On a hand arbor press, the ram slides in an open channel in the head, and this plate closes the front of it. Positions are from the centre of the head's front face.

- Head face: 64 mm wide, 88 mm high, with a 25.5 mm channel up the middle.
- Fixing: four M8x25 hexagon bolts at ±20 mm across and ±35 mm up; the threads are 16 mm deep.
- Ram: 25.4 mm square, sliding against the plate's back. The drive pushes it forwards with up to 4.9 kN, 6 mm below centre.
- A bent spring strip, 18 × 72 mm, lies between plate and ram and takes up 2.8 mm of depth. The plate must hold it in place.
- Two M6x8 set screws, on the centre line at ±32 mm, push the strip's ends and are adjusted from the front. The strip presses with 490 N.
- 1,500 a year.

The plate is both a bearing and a beam between its bolts, so I choose ductile iron: the ram slides well on it, and it bends before it cracks. At this volume a sand casting pays, milled on both faces and blackened.

It is 60 × 88 mm and 11 mm thick, which leaves 14 mm of each bolt in the head. The pocket behind is 18.6 × 72.6 mm and 3 mm deep. It holds the strip with 0.3 mm of play all round, and it is narrower than the ram, so the 4.9 kN bears on the milled iron around it and not on the strip.

An oval recess in front, 4 mm deep, takes out weight, with sloping sides for the mould. An upright rib stands in it, so that 7 mm of thread remains for each set screw above the pocket. The corners stay at full thickness, as flat seats for the bolt heads.

CAD program (FreeCAD, mm):

```python
"""Front plate."""

import math

import FreeCAD as App
import Part
from FreeCAD import Vector

DRAFT = 1.5
FACE_STOCK = 2
HEAD_H = 88
PLATE_W, PLATE_T, PLATE_R = 60, 11, 6
OVAL_W, OVAL_H, OVAL_DEPTH, RIB_W, RIB_H = 51, 65, 4, 14, 3
BOLTS = [(x, y) for y in (35, -35) for x in (-20, 20)]
BOLT_HOLE = 9
GIB_SCREW_Y, GIB_SEAT_D, GIB_SEAT = 32, 13, 1
GIB_SCREWS = [(0, GIB_SCREW_Y), (0, -GIB_SCREW_Y)]
GIB_W = 18
GIB_L = 72
GIB_R = 4.5
GIB_PLAY = 0.3
GIB_POCKET = 3


def rounded_rect(width, height, radius, z):
    """A centred rectangle with round corners, as a wire at height z."""
    x, y = width / 2 - radius, height / 2 - radius
    arcs = [
        Part.makeCircle(radius, Vector(cx, cy, z), Vector(0, 0, 1), start, start + 90)
        for cx, cy, start in [(x, y, 0), (-x, y, 90), (-x, -y, 180), (x, -y, 270)]
    ]
    edges = []
    for arc, following in zip(arcs, arcs[1:] + arcs[:1]):
        begin = arc.valueAt(arc.LastParameter)
        end = following.valueAt(following.FirstParameter)
        edges += [arc, Part.makeLine(begin, end)]
    return Part.Wire(edges)


def oval(rx, ry, z):
    """An upright ellipse, as a wire at height z."""
    ellipse = Part.Ellipse(Vector(0, ry, z), Vector(-rx, 0, z), Vector(0, 0, z))
    return Part.Wire([ellipse.toShape()])


def plate_blank():
    """The front plate as cast: an oval recess with an upright rib, and stock on both faces."""
    floor, lean = PLATE_T - OVAL_DEPTH, 2.5
    rib_top = RIB_W / 2 - RIB_H / math.tan(math.radians(50))
    rib_profile = Part.makePolygon([
        Vector(-RIB_W / 2, -OVAL_H, floor),
        Vector(RIB_W / 2, -OVAL_H, floor),
        Vector(rib_top, -OVAL_H, floor + RIB_H),
        Vector(-rib_top, -OVAL_H, floor + RIB_H),
        Vector(-RIB_W / 2, -OVAL_H, floor),
    ])
    rib = Part.Face(rib_profile).extrude(Vector(0, 2 * OVAL_H, 0))

    recess = Part.makeLoft([
        oval(OVAL_W / 2 - lean, OVAL_H / 2 - lean, floor),
        oval(OVAL_W / 2, OVAL_H / 2, PLATE_T + FACE_STOCK),
    ], True).cut(rib)
    floor_edges = [e for e in recess.Edges if e.CenterOfMass.z < floor + 0.001]
    recess = recess.makeFillet(2, floor_edges)

    inset = (PLATE_T + 2 * FACE_STOCK) * math.tan(math.radians(DRAFT))
    blank = Part.makeLoft([
        rounded_rect(PLATE_W, HEAD_H, PLATE_R, -FACE_STOCK),
        rounded_rect(
            PLATE_W - 2 * inset, HEAD_H - 2 * inset, PLATE_R - inset, PLATE_T + FACE_STOCK
        ),
    ], True, True)
    return blank.cut(recess)


# the gib's pocket
gib_pocket = Part.Face(
    rounded_rect(GIB_W + 2 * GIB_PLAY, GIB_L + 2 * GIB_PLAY, GIB_R, 0)
).extrude(Vector(0, 0, GIB_POCKET))

plate = plate_blank().common(
    Part.makeBox(2 * PLATE_W, 2 * HEAD_H, PLATE_T, Vector(-PLATE_W, -HEAD_H, 0))
)
plate = plate.cut(gib_pocket)
for x, y in BOLTS:
    plate = plate.cut(Part.makeCylinder(BOLT_HOLE / 2, PLATE_T + 2, Vector(x, y, -1)))
for x, y in GIB_SCREWS:
    plate = plate.cut(Part.makeCylinder(6 / 2, PLATE_T + 2, Vector(x, y, -1)))
    plate = plate.cut(
        Part.makeCylinder(GIB_SEAT_D / 2, GIB_SEAT + 1, Vector(x, y, PLATE_T - GIB_SEAT))
    )

result = plate.removeSplitter()
Part.show(result)
```
